- Holds an upward LED close under its window in the deck of an inspection robot, and carries its 3 W of heat into the deck.
- Datum: the deck's mounting face, which looks down, on the lamp's axis; z up.
- An 18 mm bore runs up from that face. The window's inner face is at z 9.5 mm.
- LED: a disc 17 mm across and 1.5 thick, bonded on. Its lead leaves through a notch 6.5 mm off the axis, in a rubber bush 3.2 mm outside.
- Two M3 threads in the deck, 13 mm to each side of the axis, on a line through the lead notch.
- Across that line the mounting face is 28 mm wide: it ends 13 mm from the axis on one side and 15 mm on the other, where the deck is pocketed.
- The sealed room below stays dry and leaves ample space.
- 200 a year, two to a robot.

Heat sets the material: the LED must sit on solid metal that meets the deck over a broad face. I turn the post from 6061-T6 bar, as both of its working faces are round and square to one axis.

The stem is 17.9 mm across, 0.1 less than the bore, and 6 mm high. The LED's top then lies 2 mm under the window. Through the stem the heat costs only 3 × 0.006/(167 × 0.000244) = 0.4 K.

The flange is 34 mm across, so its rim stands 8 mm past the bore and passes the heat to the deck; it also gives the screw heads a full seat. At the sides it overhangs the mounting face by 4 and 2 mm, and bears on only 4 and 6 mm there. That still leaves over 500 mm² of contact, twice the stem's section. At 2.5 mm it is stiff enough to lie flat under two M3 screws. The 3 mm lead hole sits 6.5 mm off the axis, under the LED's notch, which leaves the middle solid. The stem's top edge is chamfered to find the bore.

The part in CadQuery (millimetres):

```python
"""Lamp post. Carries a top LED up to its window and leads its heat into the deck.."""

import cadquery as cq

CLEAR = {2: 2.4, 2.5: 2.9, 3: 3.4, 5: 5.5}
LEAD_IN = 0.4
LAMP_BORE = 18
POST_H, POST_FLANGE_D, POST_FLANGE_T, POST_PITCH, POST_PLAY = 6, 34, 2.5, 26, 0.1
LEAD_D = 3
COB_LEAD_AT = 6.5

flange = cq.Workplane("XY").circle(POST_FLANGE_D / 2).extrude(-POST_FLANGE_T)

post = (
    cq.Workplane("XY")
    .circle((LAMP_BORE - POST_PLAY) / 2)
    .extrude(POST_H)
    .faces(">Z")
    .edges()
    .chamfer(LEAD_IN)
    .union(flange)
)

post = (
    post.faces(">Z")
    .workplane(origin=(0, 0, 0))
    .pushPoints([(0, -COB_LEAD_AT)])
    .hole(LEAD_D)
    .pushPoints([(0, POST_PITCH / 2), (0, -POST_PITCH / 2)])
    .hole(CLEAR[3])
)

result = post
```
